The moving end of a cable chain needs a shelf behind an upright module. Datum: the back of the upright's profile (x = 0, forward positive), its centreline (y = 0), and the level on which the chain's end piece rests (z = 0).

The end piece is 28 mm wide, centred at x = -62.5 mm, and reaches from y = -29 to 11 mm. It is held by two M3 screws at x = -57 and -68, y = 6 mm, with lock nuts on top. The profile is 40 mm wide and offers two M4 threads at y = ±15, z = -42 mm. The chain's lower run passes beneath, its top at z = -72 mm.

Chain and cable weigh little: allow 5 N, shaken at each start and stop. 300 a year, indoors.

A shelf and a wall at right angles, lightly loaded, call for one bent sheet: S355, 2.28 mm, laser cut, folded once and zinc plated.

The shelf is 78 mm long, so it supports the end piece across its full width, and 40 mm wide like the profile. The leg drops 48 mm, 6 mm past its two M4 holes, and ends 24 mm above the lower run. The inside bend radius is 3 mm, more than the sheet's thickness, so the fold doesn't crack.

The two M3 holes are countersunk from below, which keeps the heads out of the way and lets the lock nuts sit on top.

5 N at 62.5 mm is 0.31 N m. On the leg's net 31 x 2.28 mm at the M4 holes that gives 12 MPa, and shelf and leg together let the chain sag about 0.15 mm, so no rib is needed.

The model, in OpenSCAD:

```openscad
// Chain bracket.

$fn = 96;

eps = 0.01;

// ISO 273 clearance holes
CLEAR_M3 = 3.4;
CLEAR_M4 = 4.5;
COUNTERSINK_M3 = 6.8;  // for ISO 10642 heads
WIDTH = 40;
BED = 14;
SLOTS = [-15, 15];
SIDE_SLOT = 10.5;
BLOCK_H = 14;
CARRIAGE_H = 37;
CARRIAGE_Z = BED + BLOCK_H;
TABLE = CARRIAGE_Z + CARRIAGE_H;
ADAPTER_T = 8;
END_ACROSS = [[30, -5.5], [30, 5.5]];
Y_CHAIN_PIN = -24;
SHEET = 2.28;  // 13 gauge
SHEET_R = 3;
ARM_L = 78;
ARM_DROP = 48;
ARM_HOLES = [for (y = SLOTS) [y, -42]];
ARM_SUNK = [for (p = END_ACROSS) [SIDE_SLOT - TABLE - ADAPTER_T + p[1], Y_CHAIN_PIN + p[0]]];

// Rectangle below and left of the origin, with its corner there rounded
module bend(r) {
    hull() {
        translate([-r, -r]) circle(r);
        polygon([[-ARM_L, 0], [-ARM_L, -ARM_DROP], [0, -ARM_DROP]]);
    }
}

module side() {
    difference() {
        bend(SHEET_R + SHEET);
        translate([-SHEET, -SHEET]) bend(SHEET_R);
    }
}

// Hole up through the sheet, sunk from its underside at z = 0
module countersink_hole(d, sunk_d) {
    translate([0, 0, -eps]) {
        cylinder(h = SHEET + 2 * eps, d = d);
        cylinder(h = sunk_d / 2 + eps, r1 = sunk_d / 2 + eps, r2 = 0);
    }
}

module bracket() {
    difference() {
        rotate([90, 0, 0])
            linear_extrude(WIDTH, center = true) side();
        for (p = ARM_HOLES)
            translate([-SHEET - eps, p[0], p[1]])
                rotate([0, 90, 0])
                    cylinder(h = SHEET + 2 * eps, d = CLEAR_M4);
        for (p = ARM_SUNK)  // for ISO 10642 M3
            translate([p[0], p[1], -SHEET])
                countersink_hole(CLEAR_M3, COUNTERSINK_M3);
    }
}

bracket();
```
